- Passes the pull of a robot shank's front muscle down to the ankle, which lifts the foot.
- Datum: the upper pin. The lower pin is parallel to it, 56.7 mm below. Both are 7.96 mm in diameter.
- Upper pin: the muscle's eye, 15.6 mm wide, reaches 9 mm below the pin and must sit in the middle. Two guide arms run outside, 24.8 mm apart.
- Lower pin: two cheeks, 16 mm apart, with the link between them. They reach 9 mm above the pin.
- With the foot fully raised, a fixed nose on the shank comes up to 6.4 mm from the line between the pins, on the rear side, about 36 mm below the upper pin.
- Pull up to 0.55 kN, swinging.
- 2 a year.

The top must go round the muscle's eye and the bottom between the cheeks, so the link is a fork above and a tongue below. The fork is 24 mm wide outside, which clears the guide arms, and 16.4 mm inside. It is 11 mm deep under the pin, so the eye has 2 mm to swing in. The tongue is 15.6 mm wide and begins 13 mm above its pin, clear of the cheeks.

Seen from the side it is a bar 16 mm wide with round ends, which leaves 4 mm beside each 8 mm hole. The weakest section is the two tines at the upper pin: 550 N / (2 x 3.8 x 8 mm) = 9 MPa, so 6061 aluminium is ample.

A straight rear edge, 8 mm from the centre line, would hit the shank's nose at 6.4 mm. A shallow hollow of 25 mm radius and 2.5 mm depth takes it back to about 5.6 mm there. Outline, holes and tongue are milled first, then the fork.

The model, in CadQuery:

```python
"""Front link. A fork for the front muscle's eye at the origin, a tongue for the ankle's cheeks below."""

import math
import cadquery as cq

NEAR, FAR = -1, 1
SIDES = (NEAR, FAR)
SHANK_L = 430
ANKLE_ANGLE = 20
PIN_BORE = 8
BLOCK, BLOCK_W = 16, 15.6  # section of the muscle's eye, and of the tongue
ARM_PIN = (63, -368)
LINK_Y = 12
FORK_Y = 8.2
FORK_ROOT = 11
LINK_RELIEF_Z, LINK_RELIEF_R, LINK_RELIEF = -33, 25, 2.5
CROSS_LUG = (48, 24)


def turned(point, angle):
    """A point of a side view, turned nose down about y."""
    x, z = point
    a = math.radians(angle)
    return x * math.cos(a) + z * math.sin(a), z * math.cos(a) - x * math.sin(a)


def slab(xs, ys, zs):
    return cq.Workplane(origin=(sum(xs) / 2, sum(ys) / 2, sum(zs) / 2)).box(
        abs(xs[1] - xs[0]), abs(ys[1] - ys[0]), abs(zs[1] - zs[0])
    )


def in_shank(point):
    """A point of the foot, in the shank's side view."""
    x, z = turned(point, ANKLE_ANGLE)
    return x, z - SHANK_L


FRONT_LINK_L = math.dist(ARM_PIN, in_shank(CROSS_LUG))

part = (
    cq.Workplane("XZ")
    .center(0, -FRONT_LINK_L / 2)
    .slot2D(FRONT_LINK_L + BLOCK, BLOCK, 90)
    .extrude(LINK_Y, both=True)
)
relief = (  # clears the shank's nose with the foot raised
    cq.Workplane("XZ")
    .center(LINK_RELIEF - LINK_RELIEF_R - BLOCK / 2, LINK_RELIEF_Z)
    .circle(LINK_RELIEF_R)
    .extrude(2 * LINK_Y, both=True)
)
part = part.cut(relief)
part = part.cut(slab((-BLOCK, BLOCK), (-FORK_Y, FORK_Y), (-FORK_ROOT, BLOCK)))
for s in SIDES:
    part = part.cut(
        slab((-BLOCK, BLOCK), (s * BLOCK_W / 2, s * LINK_Y), (-FRONT_LINK_L - BLOCK, 13 - FRONT_LINK_L))
    )

result = (
    part.copyWorkplane(cq.Workplane("XZ", origin=(0, -LINK_Y, 0)))
    .pushPoints([(0, 0), (0, -FRONT_LINK_L)])
    .hole(PIN_BORE, 2 * LINK_Y)
)
```
